This is the floor of a spraying drone's hub, which ties six arms to four legs; 200 are needed a year. From the hub's centre, x forward, arms leave at 30 degrees and every 60 after. Each is clamped at radii 110 and 150 mm by M3 bolts 19 mm either side of its axis, with a 3 mm dowel on the axis. Each bolt pulls up to 590 N. Legs hang on M4 screws at (±72, ±109.7) and (±72, ±122.7), and bring 10 N m each in a hard landing. M3 fixings hold a circuit board at (±59, ±55), pillars at (±58, ±100), a cover at six points on radius 96 from 0 degrees, and a manifold at radius 17, at 120 and 300 degrees. Cable grommets need 20 mm holes at (124, -12), (-112, -20) and (116, 18). The cover's walls stand 164 mm out across the arms and 154 mm between them. Air must pass through.

The job is a flat plate with many accurate holes, so it is laser-cut 6061, anodised against spray.

The legs set the thickness. If a 60 mm strip takes a leg's 10 N m, 3 mm gives 10,000 / 90 mm³ = 111 MPa. At 1.5 mm it would be 444 MPa, beyond the alloy's yield.

The outline has twelve sides, 160 mm out at the arms and 152 mm between them, which clears the cover. The clamp, board, cover and manifold points are 4.2 mm holes for self-clinching nuts and standoffs, so nobody has to hold a nut inside the hub. Pillars and legs get plain clearance holes.

Six 40 mm windows round the centre save weight and let air through. Six more, 24 x 26 mm, lie between the two clamps of each arm, where no bolt needs the metal.

CAD program (build123d, mm):

```python
"""Lower plate."""

from math import cos, pi, radians, sin
from build123d import *

ARM_ANGLES = [30 + 60 * k for k in range(6)]
ARM_Z = 518
M3_CLEAR = 3.4
M4_CLEAR = 4.5
CLINCH_HOLE = 4.2  # self-clinching M3 nuts and standoffs
LOWER_T = 3
CLAMP_H = 20
CLAMP_BOLT_Y = 19
CLAMP_STATIONS = (110, 150)
DOWEL_HOLE = 3.2
LOWER_Z = ARM_Z - CLAMP_H - LOWER_T
LOWER_FACETS = (152, 160, 152, 160, 152, 160, 152)
FACET_CORNER = 24


def four(x, y):
    return [(sx * x, sy * y) for sx in (1, -1) for sy in (1, -1)]


def polar(r, angle):
    return r * cos(radians(angle)), r * sin(radians(angle))


PILLAR_SPOTS = four(58, 100)
BOARD_SPOTS = four(59, 55)
BELLY_SPOTS = [polar(96, 60 * k) for k in range(6)]
MANIFOLD_SPOTS = [polar(17, a) for a in (120, 300)]
CLAMP_SPOTS = [tuple(Vector(r, y).rotate(Axis.Z, a))[:2] for a in ARM_ANGLES for r in CLAMP_STATIONS for y in (CLAMP_BOLT_Y, -CLAMP_BOLT_Y)]
DOWEL_SPOTS = [polar(r, a) for a in ARM_ANGLES for r in CLAMP_STATIONS]
POWER_WAY, SPRAY_WAY, FLOW_WAY = (124, -12), (-112, -20), (116, 18)  # cable ways through the cover and this plate
CABLE_WAYS = [POWER_WAY, SPRAY_WAY, FLOW_WAY]
BIG_GROMMET = (16, 20)
LEG_X = 72
LEG_SPLAY = 20
SKID_Y = 289
SKID_Z = 16
LEG_REACH = (LOWER_Z - SKID_Z) / cos(radians(LEG_SPLAY))
LEG_TOP_Y = SKID_Y - LEG_REACH * sin(radians(LEG_SPLAY))
LEG_SCREWS = (-5, 8)


def outline(points, plane=Plane.XY, corner=0, inset=0):
    with BuildSketch(plane) as s:
        with BuildLine():
            Polyline(*points, close=True)
        make_face()
        if inset:
            offset(amount=-inset, kind=Kind.INTERSECTION)
        if corner:
            fillet(s.vertices(), corner)
    return s.sketch


def discs(spots, d, plane=Plane.XY):
    with BuildSketch(plane) as s:
        with Locations(*spots):
            Circle(d / 2)
    return s.sketch


def level(z):
    return Plane.XY.offset(z)


def facets(distances, z=0, inset=0, corner=FACET_CORNER):
    """A twelve-sided hub outline, symmetric about the fore-and-aft axis."""
    ring = [d - inset for d in (*distances, *distances[-2:0:-1])]
    points = [Vector(a, (b - a * cos(pi / 6)) / sin(pi / 6)).rotate(Axis.Z, 30 * k) for k, (a, b) in enumerate(zip(ring, ring[1:] + ring[:1]))]
    return outline(points, level(z), corner - inset)


LEGS = [Rot(0, 0, turn) * Pos(x, LEG_TOP_Y, LOWER_Z) * Rot(LEG_SPLAY, 0, 0) for turn in (0, 180) for x in (LEG_X, -LEG_X)]
LEG_SPOTS = [tuple((leg * Rot(-LEG_SPLAY, 0, 0) * Pos(0, y)).position)[:2] for leg in LEGS for y in LEG_SCREWS]

with BuildPart() as p:
    with BuildSketch():
        add(facets(LOWER_FACETS))
        add(discs(CLAMP_SPOTS + BELLY_SPOTS + MANIFOLD_SPOTS + BOARD_SPOTS, CLINCH_HOLE), mode=Mode.SUBTRACT)
        add(discs(PILLAR_SPOTS, M3_CLEAR), mode=Mode.SUBTRACT)
        add(discs(DOWEL_SPOTS, DOWEL_HOLE), mode=Mode.SUBTRACT)
        add(discs(LEG_SPOTS, M4_CLEAR), mode=Mode.SUBTRACT)
        add(discs(CABLE_WAYS, BIG_GROMMET[1]), mode=Mode.SUBTRACT)
        with PolarLocations(52, 6):  # these windows save weight and let air through
            Circle(20, mode=Mode.SUBTRACT)
        with PolarLocations(sum(CLAMP_STATIONS) / 2, 6, ARM_ANGLES[0]):
            RectangleRounded(24, 26, 6, mode=Mode.SUBTRACT)
    extrude(amount=LOWER_T)

result = p.part
```
